Between the live middle sheet of an electric fly swatter and the screen on either side there must be 3.3 mm of air at 3,000 V, over a head with a 213 mm opening; each head needs two of these parts, 200,000 a year. The part lies in a bore of 220.8 mm, and the sheets, 0.46 mm thick and soft, are clamped with it at the edge. The hub's axis is 98 mm below the centre, with two bosses above it that reach out to a radius of 14.5 mm, a cover of 18 mm radius, and two webs, 17.6 mm over their outer faces, that run down from it through the edge. It must be V-0 rated, and should hide as little of the grid as it can.

An edge ring alone would leave soft sheets to span 213 mm, and they could touch. So the spacer adds two rings, at mean radii of 35.5 and 71.5 mm, and three spokes. The bars are 2.8 mm wide and leave about 33 mm free between rings. They cover about 27 cm² of a 356 cm² opening.

All bars are 3.31 mm high, which sets the air gap. The edge ring, 3.5 mm wide, lies wholly under the rim. A hub ring from 15 to 18 mm radius supports the sheets round the hub, and one spoke runs straight to it. A notch 18.4 mm wide fits over the webs and keys the part.

It is moulded in V-0 ABS. The sides of the bars slope 2 degrees, so all of the form lies in one mould half against a flat plate. The plan is symmetrical left to right, so the same part turned over serves the other side.

The part in CadQuery (millimetres):

```python
"""Spacer.

The origin is on the hub's axis, with y up toward the head's centre; the face at z = 0 lies on the live sheet.
"""

from math import radians, tan
import cadquery as cq

WALL = 2
DRAFT = 1
OPENING_R = 106.5
HEAD_Y = 98
RIM_H = 6
STACK_H = RIM_H - WALL
HUB_R = 18
CHAMBER_R = 15
WEB_X = 7.8
WEB_T = 2
MESH_T, MESH_R, STACK_PLAY = 0.46, 110, 0.4
NOTCH_W = 2 * (WEB_X + STACK_PLAY) + WEB_T  # keys the meshes and spacers on the webs
GAP = STACK_H - 1.5 * MESH_T
RING_RADII, BAR_W, SPOKES = (35.5, 71.5), 2.8, 3

edge_w = MESH_R - OPENING_R


def bar(width, x=0, angle=90 - 2 * DRAFT):
    """Corners of a drafted section on the local x axis, width across its wider end."""
    inset = GAP / tan(radians(angle))
    low = width / 2 + min(inset, 0)
    high = width / 2 - max(inset, 0)
    return [(x - low, 0), (x + low, 0), (x + high, GAP), (x - high, GAP)]


hub = (
    cq.Workplane("XZ")
    .polyline(bar(HUB_R - CHAMBER_R, (HUB_R + CHAMBER_R) / 2))
    .close()
    .revolve(360, (0, 0, 0), (0, 1, 0))
)
hub = hub.intersect(
    cq.Workplane("XY", origin=(0, HEAD_Y, 0))
    .circle(OPENING_R + edge_w / 2)
    .extrude(1.5 * GAP, both=True)
)

head = cq.Workplane("XZ", origin=(0, HEAD_Y, 0))
spacer = head.polyline(bar(edge_w, OPENING_R + edge_w / 2)).close().revolve(360, (0, 0, 0), (0, 1, 0))
for r in RING_RADII:
    spacer = spacer.union(head.polyline(bar(BAR_W, r)).close().revolve(360, (0, 0, 0), (0, 1, 0)))
for k in range(SPOKES):
    spoke = head.polyline(bar(BAR_W)).close().extrude(OPENING_R + 1 if k else HEAD_Y - HUB_R + 1)
    spacer = spacer.union(spoke.rotate((0, HEAD_Y, 0), (0, HEAD_Y, 1), 360 / SPOKES * k))
spacer = spacer.union(hub)

notch = cq.Workplane("XZ").polyline(bar(NOTCH_W, angle=90 + DRAFT)).close().extrude(HUB_R)
result = spacer.cut(notch)
```
